First segment of a prosthetic index finger. Its knuckle's axis is the datum; the middle joint lies 32 mm ahead. Both joints bend 90°.
- Palm: cups of 2.5 mm radius round the axis, from 5.1 to 9.3 mm each side of the middle, with 1.6 mm lips under them.
- Next segment: two knobs of 2.2 mm radius on the far axis, from 5.05 mm outward.
- Rubber strips open the joints. Near: 8 x 2 mm, its slot starting 7 mm from the axis, 1.5 mm above it, sloping 15°. Far: 7.5 x 1.5 mm, 4.5 mm, 1.4 mm, 12°. Their ends go in 5 and 4.2 mm, with 0.7 mm barbs a side, whose shoulders lie 1.9 mm in.
- Tendon: a loop, whose two 0.4 mm strands run side by side and share up to 50 N. It enters 8 mm ahead of the near axis and 3.4 mm under it, and leaves 4.5 mm before the far one and 1.7 mm under it.
- A soft pad, 15 x 8 x 1 mm, 16 mm ahead, where a bag hangs with 12.3 N.
- Ten a year.

The rubber strips cannot carry the tendon's 50 N, so the segment bears on its neighbours directly. Its near end has two round knobs of 2.2 mm radius, each about 3 mm wide. They see 50 / (2 x 3 x 4.4) = 1.9 MPa. The far end has matching cups with 1.6 mm lips.

The body is 17 mm wide at the knuckle and narrows to 15.8 mm. On the back each end stops 0.15 mm short of its joint. That leaves a thin slit, which closes just past straight and is the open stop. On the palm side the ends slope by 46°, which leaves room for a 90° curl.

The tendon's way is straight and 1.2 mm wide, with flared mouths, so it can be drilled clear. A slot at the knuckle lets the tendon swing out as the finger bends. The pad is sunk 0.6 mm.

It is printed in PA12 powder on its side, so that knobs and cups come out round.

The part in CadQuery (millimetres):

```python
"""Index proximal."""

import math
import cadquery as cq

PLAY, FIT = 0.2, 0.4  # at a seam between printed pieces; across a pocket or spigot, whose sintered faces stray 0.15
LENGTH, WIDTH = 32, 17
JOINT_RANGE = (90, 90)  # knuckle and middle joint: travel
JOINT_WIDTH, DIGIT_HIGH = (1, 0.93), 0.88  # of a digit's width, at each joint; height to width
SLIT = 0.15
WEB_WIDE, WEB_THICK, WEB_TAB = (8, 7.5), (2, 1.5), (5, 4.2)
WEB_SPAN, WEB_RISE, WEB_ROOM = (7, 4.5), (1.5, 1.4), 1  # the walls in which a web's ends sit, from the axis; room for its arch
PRELOAD = (30, 24)  # between the slots of a straight digit; the webs open it with 7.5 and 3 N mm, and are strained 17 % at most
WEB_BARB = 0.7
WEB_NECK = 1.4
KNOB_R, KNOB_PLAY, CUP_LIP, CHEEK = 2.2, 0.3, 1.6, 0.9
TENDON_WAY = 1.2
TENDON_FLARE = 0.3
KNUCKLE_MOUTH = (8, 3.4)
OUTER_MOUTH = (4.5, 1.7)
LONG_PAD, PAD_SUNK, PAD_ROW = (15, 8, 1), 0.6, 16  # the long pads of the fingers lie equally far from their knuckles


def steps(start, end, count):
    return [start + (end - start) * k / count for k in range(count + 1)]


def outline(x, half, high, fullness, count=20):
    """Points round a section across x. Its fullness is 2 for an ellipse, and more for a squarer shape."""
    points = []
    for turn in steps(0, 2 * math.pi, count)[:-1]:
        c, s = -math.sin(turn), -math.cos(turn)
        reach = (abs(c) ** fullness + abs(s) ** fullness) ** (-1 / fullness)
        points.append(cq.Vector(x, reach * c * half, reach * s * high))
    return points


def loop(points):
    edge = cq.Edge.makeSpline(points, periodic=True, parameters=list(range(len(points) + 1)))
    return cq.Wire.assembleEdges([edge])


def girth(joint):
    """Half width and half height."""
    half = WIDTH * JOINT_WIDTH[joint] / 2
    return half, half * DIGIT_HIGH


def girth_at(x):
    """Along the segment."""
    return [a + (b - a) * min(max(x / LENGTH, 0), 1) for a, b in zip(girth(0), girth(1))]


def notch(joint, side, deep=16, reach=30):
    """All that lies across a joint from the piece on that side: a slit on the back, and a notch that shuts at full curl."""
    slope = math.tan(math.radians(JOINT_RANGE[joint] / 2 + 1))
    corners = [(SLIT, reach), (SLIT, 0), (SLIT + deep * slope, -deep), (-reach, -deep), (-reach, reach)]
    return cq.Workplane("XZ").polyline([(side * x, z) for x, z in corners]).close().extrude(30, both=True)


def on_flanks(joint, inner, outer, start=0, arc=360, play=0, reach=14):
    """Part of a ring round a joint's axis, outside each cheek. Angles count from ahead toward the palm."""
    cheek = (WEB_WIDE[joint] + FIT) / 2 + CHEEK + play
    return (
        cq.Workplane("XY")
        .pushPoints([((inner + outer) / 2, side * (cheek + reach) / 2) for side in (1, -1)])
        .rect(outer - inner, reach - cheek)
        .revolve(arc, (0, 0, 0), (0, 1, 0))
        .rotate((0, 0, 0), (0, 1, 0), start)
    )


def web_seat(joint, side):
    """Room for half a web and its tendon between the cheeks, and the slot with a lead-in and two shoulders that takes its end."""
    span, rise, half, tab = WEB_SPAN[joint], WEB_RISE[joint], (WEB_THICK[joint] + PLAY) / 2, WEB_TAB[joint]
    floor = [(0, -1.5 * half), (half, -half), (tab, -half)]  # eased where the web bends over its lip
    roof = [(tab, half), (0.4, half), (-0.6, half + 0.4)]
    turn = 90 - side * (90 + PRELOAD[joint] / 2)

    def slot():
        return cq.Workplane("XZ", origin=(side * span, 0, rise)).transformed(rotate=(0, 0, turn))

    wide = (WEB_WIDE[joint] + FIT) / 2
    room = (
        cq.Workplane("XZ")
        .center(0, rise + WEB_THICK[joint] / 2 + WEB_ROOM - 7)
        .rect(2 * span, 14)
        .extrude(wide, both=True)
    )
    lead_in = slot().polyline([(x, side * z) for x, z in floor + roof]).close().extrude(wide, both=True)
    barbs = (
        slot()
        .center((WEB_NECK + tab) / 2, 0)
        .rect(tab - WEB_NECK, 2 * half)
        .extrude(WEB_WIDE[joint] / 2 + WEB_BARB + PLAY / 2, both=True)
    )
    return room.union(lead_in).union(barbs)


def knob_end(joint):
    """What is cut from the near end of a segment: it keeps its two knobs, and clears the lips that swing under them."""
    travel = JOINT_RANGE[joint]
    return (
        notch(joint, 1)
        .union(on_flanks(joint, KNOB_R, KNOB_R + CUP_LIP + 2 * KNOB_PLAY, 86 - travel, travel + 8))
        .cut(on_flanks(joint, 0, KNOB_R, play=PLAY))
        .union(web_seat(joint, 1))
    )


def cup_end(joint, reach=14):
    """What is cut from the piece that carries a segment: it keeps a lip under each cup."""
    return (
        notch(joint, -1)
        .cut(on_flanks(joint, KNOB_R, KNOB_R + KNOB_PLAY + CUP_LIP, 90, 90, PLAY, reach))
        .union(on_flanks(joint, 0, KNOB_R + KNOB_PLAY, reach=reach + CUP_LIP))
        .union(web_seat(joint, -1))
    )


def segment():
    shares = zip(steps(-KNOB_R - 0.4, LENGTH + 1.5, 5), (0.97, 1, 1, 1, 1, 0.99), (2.6, 2.5, 2.5, 2.5, 2.6, 2.8))
    sections = []
    for x, share, fullness in shares:
        half, high = girth_at(x)
        sections.append(loop(outline(x, half * share, high * share, fullness)))
    return cq.Workplane(obj=cq.Solid.makeLoft(sections))


def pad_seat():
    """Its floor follows the taper of the palm side."""
    long, wide, thick = LONG_PAD
    x = min(LENGTH / 2, PAD_ROW)
    near, high = girth(0)[1], girth_at(x)[1]
    return (
        cq.Workplane("XY")
        .box(long + FIT, wide + FIT, 3 * thick)
        .translate((0, 0, -1.5 * thick))
        .rotate((0, 0, 0), (0, 1, 0), -math.degrees(math.atan((near - high) / x)))
        .translate((x, 0, PAD_SUNK - high))
    )


def tendon_bore(entry, leave):
    """With a flared mouth at each end."""
    way = leave - entry
    long = way.Length
    bore, mouth = TENDON_WAY / 2, TENDON_WAY / 2 + TENDON_FLARE
    normal = cq.Vector(0, -1, 0)
    profile = [
        (0, -2 * TENDON_FLARE),
        (mouth, -2 * TENDON_FLARE),
        (mouth, 0),
        (bore, TENDON_FLARE),
        (bore, long - TENDON_FLARE),
        (mouth, long),
        (mouth, long + 2 * TENDON_FLARE),
        (0, long + 2 * TENDON_FLARE),
    ]
    return (
        cq.Workplane(cq.Plane(origin=entry, xDir=way.cross(normal), normal=normal))
        .polyline(profile)
        .close()
        .revolve(360, (0, 0, 0), (0, 1, 0))
    )


def tendon_gate():
    """The slot between a knuckle's axis and the tendon's sunk mouth, in which the tendon swings as the finger curls."""
    x, depth = KNUCKLE_MOUTH
    wide = TENDON_WAY + 2 * (TENDON_FLARE + KNOB_PLAY)
    return cq.Workplane("XY").box(x, wide, 8).translate((x / 2, 0, wide / 2 - depth - 4))


entry = cq.Vector(KNUCKLE_MOUTH[0], 0, -KNUCKLE_MOUTH[1])
leave = cq.Vector(LENGTH - OUTER_MOUTH[0], 0, -OUTER_MOUTH[1])

result = (
    segment()
    .cut(knob_end(0))
    .cut(cup_end(1).translate((LENGTH, 0, 0)))
    .cut(pad_seat())
    .cut(tendon_bore(entry, leave))
    .cut(tendon_gate())
)
```
